When power fails, a robot joint is stopped by an 8 mm steel pin that is pushed straight toward the motor shaft's axis, and this wheel is what the pin catches. The wheel turns on a 31.9 mm seat between two dry friction discs of 48 mm outside diameter, pressed together by a disc spring of up to 660 N, so that it can slip at up to 12 N·m; the spring's force depends on the stack's height, which must hold within a few hundredths of a millimetre. The pin's tip moves from 30.7 to 25.7 mm from the axis, the shaft runs at up to 2,500 rpm either way, and 600 wheels are needed a year.

A pin that moves along a radius has its side 4 mm off that radius. I therefore lay each spoke's flank on a line 4 mm from the axis, so it meets the pin flat along its side and not on a corner. Four spokes leave the pin 50° of free turn between them.

The spokes reach a radius of 30 mm, 0.7 mm short of the drawn-back pin. The body ends at 24 mm, level with the friction discs and 1.7 mm clear of the pin's tip. At 12 N·m the pin presses with 12 / 0.028 = 430 N. A spoke is 8.7 mm wide at its root and 1.5 mm thick, so it bends at about 90 MPa, little for the wear steel of 450 HB that I use, which yields above 1,000 MPa. The hardness is there for the blows and the rubbing faces.

The outline is laser cut, the bore is finished to 32 mm, and both faces are ground to 0.02 mm to keep the spring's force.

The model, in CadQuery:

```python
"""Arm star wheel."""

from math import asin, cos, degrees, hypot, radians, sin
import cadquery as cq

STAR_THICK, STAR_SPOKES = 1.5, 4  # ground on both faces to 0.02
SPOKE_ANGLE, SPOKE_ROUNDS = 20, (1, 0.5)  # from a spoke's middle to the pin that it meets; radii at its root and tip


class Core:
    """Radii of the shaft line, brake and electronics, which the large and medium joints share"""

    def __init__(self, shaft_end, star_root, star_tip, brake_pin):
        self.shaft_end = shaft_end
        self.star_root = star_root
        self.star_tip = star_tip
        self.brake_pin = brake_pin


BIG_CORE = Core(shaft_end=16, star_root=24, star_tip=30, brake_pin=4)


def polar(r, angle):
    return r * cos(radians(angle)), r * sin(radians(angle))


def make_star_wheel(c):
    """Each spoke's flank meets the pin square, along the pin's side."""
    tip_angle = SPOKE_ANGLE - degrees(asin(c.brake_pin / c.star_tip))
    spoke = (
        cq.Workplane("XY")
        .moveTo(c.brake_pin / sin(radians(SPOKE_ANGLE)), 0)
        .lineTo(*polar(c.star_tip, -tip_angle))
        .threePointArc((c.star_tip, 0), polar(c.star_tip, tip_angle))
        .close()
        .extrude(STAR_THICK)
    )
    star = cq.Workplane("XY").circle(c.star_root).extrude(STAR_THICK)
    for i in range(STAR_SPOKES):
        star = star.union(spoke.rotate((0, 0, 0), (0, 0, 1), i * 360 / STAR_SPOKES))
    for r, radius in zip((c.star_root, c.star_tip), SPOKE_ROUNDS):
        star = (
            star.edges("|Z")
            .filter(lambda e: abs(hypot(e.Center().x, e.Center().y) - r) < 0.01)
            .fillet(radius)
        )
    bore = cq.Workplane("XY").circle(c.shaft_end).extrude(STAR_THICK)
    return star.cut(bore).rotate((0, 0, 0), (0, 0, 1), 180 / STAR_SPOKES)


result = make_star_wheel(BIG_CORE)
```
